In a small quadcopter this piece separates the battery from the flight board above it. Datum: craft's middle at the body seam, z up, y aft.

- Rest on four posts at (±16.6, -3) and (±16.6, 19), tops at z = -2.1, piloted for 1.7 mm screws.
- Roof and enclose a cell 25 x 44 x 8.5 mm, with room from y = -15 to 30.2, which warms in use.
- Keep the door's 1.8 mm hinge pins (y = -17, z = -16.4, x = 5 to 7.2 each side) down in their open saddles.
- Stop the door's ribs (x = ±8.1, tops at z = -12) 0.6° past shut, near y = 40.
- Carry a 1 mm board, underside at z = 3.8, ending at y = 30, on grommets of 3 mm bore and 2.6 height at (±10.5, 26) and (±12, -16), under 1.7 x 5 mm screws with 5 mm flanges, without crushing them.
- Stow a 6.4 x 3.6 x 12 connector and its slack behind the cell; secure its two 1.3 mm leads against a pull.
- 50,000 a year.

One ABS moulding can do all these jobs if everything draws up or down from a flat roof, so I start from a plate 1.2 mm thick at z = -2.1. Two slots of 14 x 3 mm let air to the cell.

Below the plate a skirt encloses the cell down to z = -10.5. Two fingers reach down to 0.2 mm above the hinge pins, so screwing in the tray also locks the door in place. Two pads on the rear skirt end at z = -11.4 and stop the door.

Above the plate, crossed ribs carry each grommet at z = 3. A spigot runs on through its bore to 5.3, and the screw stops there. The 2.6 mm grommet is squeezed by 0.3 mm, however hard the screw is driven.

Behind the cell the roof rises into a pocket, 25 mm wide and open below. A rib keeps the connector in place, and a slot in the top pinches the leads, which are also glued there.

The model, in FreeCAD:

```python
"""Battery tray."""

import math
import FreeCAD as App
import Part
from FreeCAD import Vector

WALL = 1.0
DRAFT = 1.0
RIB = 1.1
PILOT = 1.35
CLEAR = 2.0
BOSS = 3.6
POWER_LEAD = 1.3
LEAD_PINCH = 0.1
POWER_SLOT = 2 * POWER_LEAD - LEAD_PINCH
CELL_ROOM = 45.2
BAY_HALF = 13.3
BAY_FRONT = -15
BAY_FLOOR = -12
CELL_Y, CELL_STOP = BAY_FRONT + CELL_ROOM / 2, BAY_FRONT + CELL_ROOM
HINGE_Y = -17
HINGE_Z = -16.4
HINGE_PIN_D = 1.8
TONGUE_HALF = 5
DOOR_PUSH = 0.6  # degrees that the door can be pushed past shut
DOOR_RIB_X = 8.1  # the outer two of four ribs
TRAY_Z, TRAY_T, TRAY_SKIRT, TRAY_FRONT, TRAY_REAR = -2.1, 1.2, -10.5, -19.5, 41
TRAY_SCREWS = [(sx * 16.6, y) for y in (-3, 19) for sx in (1, -1)]
POCKET_HALF, POCKET_TOP, GRIP_Y, GRIP_H = 12.5, 9, 38.1, 2.5  # behind the cell, for the connector and its slack
POWER_PLUG = (6.4, 3.6)
POWER_MOUTH = (2, 33.4, 5.6)
STOW_L, STOW_H, STOW_PLAY = 9, 6, 0.15  # a rib in the pocket, ahead of which the connector is stowed
BOARD, BOARD_Y, POST_TOP = (32, 50, 1), 5, 3
BOARD_HOLES = [(sx * x, y) for sx in (1, -1) for x, y in ((10.5, 21), (12, -21))]  # they fit one way round only
GROMMET_D = 5.6
GROMMET_BORE = 3
GROMMET_LIP = 0.8
GROMMET_SQUEEZE = 0.3
SPIGOT_TOP = POST_TOP + BOARD[2] + 2 * GROMMET_LIP - GROMMET_SQUEEZE  # the screws stop on spigots that pass through the grommets


def tan(degrees):
    return math.tan(math.radians(degrees))


def outline(x, y, length, width, z, corner=0.0):
    """A rectangle in plan at the height z, centred on x, y, with rounded corners if corner is given."""
    a, b = length / 2 - corner, width / 2 - corner
    centres = [Vector(x + sx * a, y + sy * b, z) for sx, sy in ((1, 1), (-1, 1), (-1, -1), (1, -1))]
    if not corner:
        return Part.makePolygon(centres + centres[:1])
    arcs = [Part.makeCircle(corner, c, Vector(0, 0, 1), 90 * i, 90 * i + 90) for i, c in enumerate(centres)]
    edges = []
    for i, arc in enumerate(arcs):
        edges += [Part.makeLine(arcs[i - 1].Vertexes[1].Point, arc.Vertexes[0].Point), arc]
    return Part.Wire(edges)


def pad(x, y, length, width, root, tip, draft=DRAFT, corner=0.0):
    """A rib, pad or pocket of that size at its root, narrowing on the way to its tip."""
    inset = abs(tip - root) * tan(draft)
    return Part.makeLoft([
        outline(x, y, length, width, root, corner),
        outline(x, y, length - 2 * inset, width - 2 * inset, tip, corner - inset if corner else 0.0),
    ], True, True)


def pin(x, y, d, root, tip, draft=DRAFT):
    """A boss, peg or cored hole of diameter d at its tip."""
    h = abs(tip - root)
    return Part.makeCone(d / 2 + h * tan(draft), d / 2, h, Vector(x, y, root), Vector(0, 0, tip - root))


def lead_pocket():
    """The mated connector is tucked in here. The craft's lead comes through a slot that pinches it, where it is also glued."""
    front, rear = CELL_STOP + RIB, TRAY_REAR - RIB
    rib = pad(0, POWER_MOUTH[1] + (POWER_PLUG[1] + RIB) / 2 + STOW_PLAY, STOW_L, RIB, POCKET_TOP, POCKET_TOP - STOW_H, 0.5)
    return [pad(0, (front + rear) / 2, 2 * POCKET_HALF, rear - front, TRAY_Z, POCKET_TOP, 0.5, 0.5).cut(rib),
            pad(0, GRIP_Y, POWER_SLOT + 0.1, POWER_LEAD + 0.1, POCKET_TOP, POCKET_TOP + WALL + GRIP_H, 0.75, 0.3)]


def board_post():
    """A cross of ribs carries the grommet, and the post runs on through it as the screw's stop."""
    top = TRAY_Z + TRAY_T
    post = pin(0, 0, GROMMET_BORE - 0.05, top, SPIGOT_TOP, 0.5)
    post = post.makeChamfer(0.2, [e for e in post.Edges if e.BoundBox.ZMin > SPIGOT_TOP - 0.01])
    rib = pad(0, 0, GROMMET_D, RIB + 0.1, top, POST_TOP)
    post = post.multiFuse([rib.rotated(Vector(0, 0, 0), Vector(0, 0, 1), a) for a in (45, -45)]).removeSplitter()
    return post.cut(pin(0, 0, PILOT - 0.1, SPIGOT_TOP, top, 0.6))


def screw_ear(x, y):
    """A round-ended lug of the plate, about a screw."""
    r = (BOSS + 0.45) / 2
    inner, outer = x - math.copysign(3, x), x + math.copysign(r, x)
    a, b = Vector(inner, y - r, TRAY_Z), Vector(x, y - r, TRAY_Z)
    c, d = Vector(x, y + r, TRAY_Z), Vector(inner, y + r, TRAY_Z)
    wire = Part.Wire([
        Part.makeLine(a, b),
        Part.Arc(b, Vector(outer, y, TRAY_Z), c).toShape(),
        Part.makeLine(c, d),
        Part.makeLine(d, a),
    ])
    return Part.Face(wire).extrude(Vector(0, 0, TRAY_T))


top, length = TRAY_Z + TRAY_T, TRAY_REAR - BAY_FRONT + RIB
middle, half = TRAY_REAR - length / 2, BAY_HALF + RIB
door_stop = BAY_FLOOR + (TRAY_REAR - HINGE_Y) * tan(DOOR_PUSH)

plate = outline(0, (TRAY_FRONT + TRAY_REAR) / 2, 2 * half + 0.3, TRAY_REAR - TRAY_FRONT + 0.3, TRAY_Z, 0.3)
tray = Part.Face(plate).extrude(Vector(0, 0, TRAY_T))
tray = tray.multiFuse([screw_ear(x, y) for x, y in TRAY_SCREWS]).removeSplitter()
holes = [Part.makeCylinder(CLEAR / 2, TRAY_T + 2, Vector(x, y, TRAY_Z - 1)) for x, y in TRAY_SCREWS]
for y in (CELL_Y - 15, CELL_Y + 15):
    holes.append(Part.Face(outline(0, y, 14, 3, TRAY_Z - 1, 1)).extrude(Vector(0, 0, TRAY_T + 2)))  # air to the cell
tray = tray.cut(holes)

tray = tray.multiFuse([
    pad(0, (CELL_STOP + TRAY_REAR) / 2, 2 * (POCKET_HALF + RIB), TRAY_REAR - CELL_STOP, top, POCKET_TOP + WALL, 0.5, 1.5),
    pad(0, GRIP_Y, POWER_SLOT + 2.2, POWER_LEAD + 2.2, POCKET_TOP + WALL, POCKET_TOP + WALL + GRIP_H, corner=1),
]).removeSplitter()
tray = tray.cut(lead_pocket()).removeSplitter()

# skirt, the fingers over the hinge pins and the door's stops
parts = [pad(s * (half - RIB / 2), middle, RIB + 0.1, length, TRAY_Z, TRAY_SKIRT, 0.5) for s in (1, -1)]
parts.append(pad(0, BAY_FRONT - RIB / 2, 2 * half - 1, RIB + 0.1, TRAY_Z, TRAY_SKIRT, 0.5))
parts.append(pad(0, TRAY_REAR - RIB / 2, 2 * half - 1, RIB, TRAY_Z, TRAY_SKIRT, 0.5))
for x in (TONGUE_HALF + 1.4, -TONGUE_HALF - 1.4):
    parts.append(pad(x, (TRAY_FRONT + BAY_FRONT) / 2 - 0.1, RIB + 0.6, BAY_FRONT - TRAY_FRONT - 0.6, TRAY_Z, BAY_FLOOR - 1, 0.5))
    parts.append(pad(x, HINGE_Y, RIB + 0.35, HINGE_PIN_D - 0.2, BAY_FLOOR - 1, HINGE_Z + HINGE_PIN_D / 2 + 0.2))
parts += [pad(s * DOOR_RIB_X, TRAY_REAR - RIB / 2, 4, RIB, TRAY_Z, door_stop, 0.5) for s in (1, -1)]
post = board_post()
parts += [post.translated(Vector(x, y + BOARD_Y, 0)) for x, y in BOARD_HOLES]

result = tray.multiFuse(parts).removeSplitter()
Part.show(result)
```
